Wires that run the length of a snake robot must get past each servo without being pinched. The bundle, 4.7 × 4.3 mm, arrives from behind on the servo's +Y side, must cross its nose, and leaves towards +Y to loop over a joint that swings ±90°. It may bend no tighter than 6 mm at its middle. With the joint axis as Z and the spine as X, the servo's side is at y = 10 mm, its nose at x = 10 and its gear cover's top at z = 16.3. Round the output, on the joint axis, the cover rises to z = 16.6 within a 15.6 mm circle, and to z = 18.2 within a 12.4 mm one. A 6.4 mm ribbon drops from the bundle at x = −2.2; its soldered splices must not be pulled. The plate behind, at x = −30, offers an M1.6 thread at y = 20, z = −3 and a 1.7 mm hole at y = 17.2, z = 16.3. Its edge is at y = 22.8 on that face and slopes outward to the rear, at 30° to the spine. In front of it a screw boss of 4 mm radius stands at y = 17, z = −9.7. A cover on the far side offers a screw boss at x = −17.5, y = −13, top at z = 16.5, and a tab at x = 13.2, y = −10.8, z = −1.2. A bracket sweeps past 24.7 mm from the axis, and its ties pass above z = 19.6. 64 a year.

The route is a channel along the servo's side, round the corner and across the nose, ending in a hook that turns the bundle down and back. A mould for that hook would need several slides. Sintered PA12 forms it without tooling or supports.

The channel is open towards the servo, so the bundle is pressed in sideways with its plugs already fitted. Walls are 1.3 mm. Beside the servo the room inside is 8 mm wide and about 13 mm tall, enough for the bundle and the ribbon's end, and the hook bends the bundle at 7.1 mm.

Two ribs with 4.2 mm slots pinch the bundle, one on each side of the splices, so that movement at the joint stops at the rib. Bare, the bundle could slip at the hook's mouth: it lies there with its 4.3 mm side across the slot, and a squeeze of 0.1 mm is less than sintering's scatter of 0.2 mm or more. So before it is pressed in, the bundle is wound at both ribs with self-fusing silicone tape, to 5 mm across its narrow side, which makes the squeeze 0.8 mm at the hook's mouth and 1.2 mm at the other rib, where the broad side lies across the slot, and binds the thinner wires to the thicker. The outer corner reaches 23.7 mm from the axis, 1 mm inside the bracket's sweep, and the top at z = 18.8 mm passes 0.8 mm under the ties. A 1.4 mm peg and a foot screw locate it on the plate; a face over the gear cover and a lug tie it to the far cover.

The model, in build123d:

```python
"""Wire sheath."""

from build123d import *

REAR = -30
SIDE = 10
LINK_OFFSET = -9.7
SHEATH_SCREW = (20, -3)
SHEATH_PEG = (17.2, 16.3)
PEG_D = 1.4
PEG_L = 1.5
EAR_R = 4
SHEATH_WALL, SHEATH_PLAY = 1.3, 0.2
SHEATH_IN = SIDE + SHEATH_PLAY
SHEATH_OUT, SHEATH_TOP, CHANNEL_FOOT, SHEATH_R = 19.5, 18.8, 3, 6
FACE_UNDER, FACE_END, FACE_SIDE, FACE_GAP_R = 16.5, -7, -16.5, 9.3
HOOK_Y, HOOK_Z, HOOK_DROP, HOOK_MOUTH = -1, 9, 3.5, 3.5
FLANGE_T, SKIRT_Z, SKIRT_END = 1.5, -3.5, -9
FACE_SCREW, LUG_SCREW = (-17.5, -13), (13.2, -1.2)
PILOT_D, PILOT_L, SMALL_CLEAR = 1.3, 4.2, 2
BULGE = (-25.5, 9.6, -19, 0.5)  # the far cover's bumper: from x, to x, out to y, down to z
GRIP_X, GRIP_RIB, GRIP_SLOT = -14, 2, 4.2  # two slotted ribs pinch the harness, one on each side of its splices; tape thickens it there to 5
BUNDLE_OUT, BUNDLE_BEND, HOOK_MIDDLE = 13.85, 7.1, (0.75, HOOK_Z - HOOK_DROP / 2)
BUNDLE_TOP = HOOK_MIDDLE[1] + BUNDLE_BEND
BUS_AT = (-2.2, 14.3)
RIBBON_W = 6.4


def outline(corners, plane=Plane.XY):
    """A flat face through corners (u, v) or (u, v, radius), facing along the plane's normal."""
    area = sum(a[0] * b[1] - a[1] * b[0] for a, b in zip(corners, corners[1:] + corners[:1]))
    with BuildSketch() as sketch:
        Polygon(*[c[:2] for c in (corners if area > 0 else corners[::-1])], align=None)
        for u, v, *radius in corners:
            if radius:
                fillet(sketch.vertices().sort_by_distance((u, v, 0))[0], radius[0])
    return plane * sketch.sketch


def rectangle(u0, u1, v0, v1, *radius):
    return [(u0, v0, *radius), (u1, v0, *radius), (u1, v1, *radius), (u0, v1, *radius)]


def circles(centres, diameter, plane=Plane.XY):
    with BuildSketch() as sketch:
        with Locations(*centres):
            Circle(diameter / 2)
    return plane * sketch.sketch


def level(z):
    """The plane (x, y) at z, facing +Z."""
    return Plane.XY.offset(z)


def across(x):
    """The plane (y, z) at x, facing +X."""
    return Plane.YZ.offset(x)


def flank(y):
    """The plane (x, z) at y, facing -Y."""
    return Plane.XZ.offset(-y)


def channel(foot, inset, plane):
    """Across the wire channel: u runs outward from the servo, v is z. With an inset, the room inside."""
    return outline([(SHEATH_IN, foot + inset), (SHEATH_OUT - inset, foot + inset, 2.5 - inset),
                    (SHEATH_OUT - inset, SHEATH_TOP - inset, SHEATH_R - inset), (SHEATH_IN, SHEATH_TOP - inset)], plane)


def wire_way(inset):
    """Forward along the servo's side, round the corner, across the nose, and back in a hook."""
    corner = Axis((SHEATH_IN, SHEATH_IN, 0), (0, 0, -1))
    upper, lower = (Axis((0, HOOK_Y, z), (1, 0, 0)) for z in (HOOK_Z, HOOK_Z - HOOK_DROP))
    top = channel(HOOK_Z, inset, flank(HOOK_Y))
    side = top.rotate(upper, 90).translate((0, 0, -HOOK_DROP))
    with BuildPart() as way:
        extrude(channel(CHANNEL_FOOT, inset, across(REAR)), amount=SHEATH_IN - REAR)
        revolve(channel(HOOK_Z if inset else CHANNEL_FOOT, inset, across(SHEATH_IN)), corner, 90)
        extrude(top, amount=SHEATH_IN - HOOK_Y, dir=(0, 1, 0))
        revolve(top, upper, 90)
        extrude(side, amount=HOOK_DROP, dir=(0, 0, 1))
        revolve(side, lower, 90)
        extrude(side.rotate(lower, 90), amount=HOOK_MOUTH - HOOK_Y, dir=(0, 1, 0))
    return way.part


HOOK_END = 2 * HOOK_Z - HOOK_DROP - SHEATH_TOP
HOOK_SIDE = HOOK_Y - (SHEATH_TOP - HOOK_Z)


def grip_rib(foot, z, plane):
    """A wall across the channel, with a flared slot that the bundle is pressed into from the open side."""
    half, deep = GRIP_SLOT / 2, BUNDLE_OUT + GRIP_SLOT / 2 + 0.3
    side = [(SHEATH_IN, half + 0.6), (SHEATH_IN + 1, half), (deep, half, 0.8)]
    with BuildSketch() as sketch:
        add(channel(foot, SHEATH_WALL / 2, Plane.XY))
        add(outline([(u, z + v, *r) for u, v, *r in side] + [(u, z - v, *r) for u, v, *r in side[::-1]]), mode=Mode.SUBTRACT)
    return plane * sketch.sketch


with BuildPart() as sheath:
    add(wire_way(0))
    with BuildSketch(level(FACE_UNDER)):  # the face over the gear cover, cut round the output
        add(outline([(REAR, FACE_SIDE), (FACE_END, FACE_SIDE, 2), (FACE_END, 0), (SHEATH_IN, 0), (SHEATH_IN, SHEATH_IN), (REAR, SHEATH_IN)]))
        Circle(FACE_GAP_R, mode=Mode.SUBTRACT)
        add(outline(rectangle(0, SHEATH_IN, -1, FACE_GAP_R)), mode=Mode.SUBTRACT)
        add(outline(rectangle(REAR, BULGE[0], FACE_SIDE, -SHEATH_IN)), mode=Mode.SUBTRACT)
    extrude(amount=SHEATH_TOP - FACE_UNDER)
    foot = [(SHEATH_IN, LINK_OFFSET + EAR_R + 0.3), (22.7, LINK_OFFSET + EAR_R + 0.3), (22.7, 13), (SHEATH_OUT - 2, 13), (SHEATH_OUT - 2, CHANNEL_FOOT + 1), (SHEATH_IN, CHANNEL_FOOT + 1)]
    extrude(outline(foot, across(REAR)), amount=FLANGE_T)
    lip = [(REAR, 22.3), (REAR + FLANGE_T + 1, 22.3), (REAR + 1, 24.4), (REAR - 1.4, 24.4), (REAR - 1.4, 23.9), (REAR, 23.1)]
    extrude(outline(lip, level(foot[0][1])), amount=11 - foot[0][1])
    extrude(outline(rectangle(REAR, SKIRT_END, SKIRT_Z, CHANNEL_FOOT), flank(SHEATH_IN)), amount=-SHEATH_WALL)
    add(wire_way(SHEATH_WALL), mode=Mode.SUBTRACT)
    extrude(grip_rib(CHANNEL_FOOT, BUNDLE_TOP, across(GRIP_X)), amount=GRIP_RIB)
    extrude(grip_rib(HOOK_Z, BUNDLE_TOP, flank(HOOK_MOUTH)).mirror(level(HOOK_MIDDLE[1])), amount=GRIP_RIB, dir=(0, -1, 0))
    lug = rectangle(SHEATH_IN, LUG_SCREW[0] + 2.8, HOOK_END, LUG_SCREW[1] + 2, 0.8)
    extrude(outline(lug, flank(HOOK_SIDE)), amount=-PILOT_L)
    extrude(circles([LUG_SCREW], PILOT_D, flank(HOOK_SIDE)), amount=-PILOT_L, mode=Mode.SUBTRACT)
    ribbon = rectangle(BUS_AT[0] - RIBBON_W / 2 - 0.5, BUS_AT[0] + RIBBON_W / 2 + 0.5, SHEATH_IN, SHEATH_OUT - 1.9)
    extrude(outline(ribbon, level(CHANNEL_FOOT)), amount=SHEATH_WALL + 0.5, mode=Mode.SUBTRACT)
    extrude(circles([SHEATH_PEG], PEG_D, across(REAR)), amount=-PEG_L)
    extrude(circles([SHEATH_SCREW], SMALL_CLEAR, across(REAR)), amount=FLANGE_T, mode=Mode.SUBTRACT)
    extrude(circles([FACE_SCREW], SMALL_CLEAR, level(FACE_UNDER)), amount=3, mode=Mode.SUBTRACT)
    extrude(circles([FACE_SCREW], 3.6, level(SHEATH_TOP)), amount=-1, mode=Mode.SUBTRACT)

result = sheath.part
```
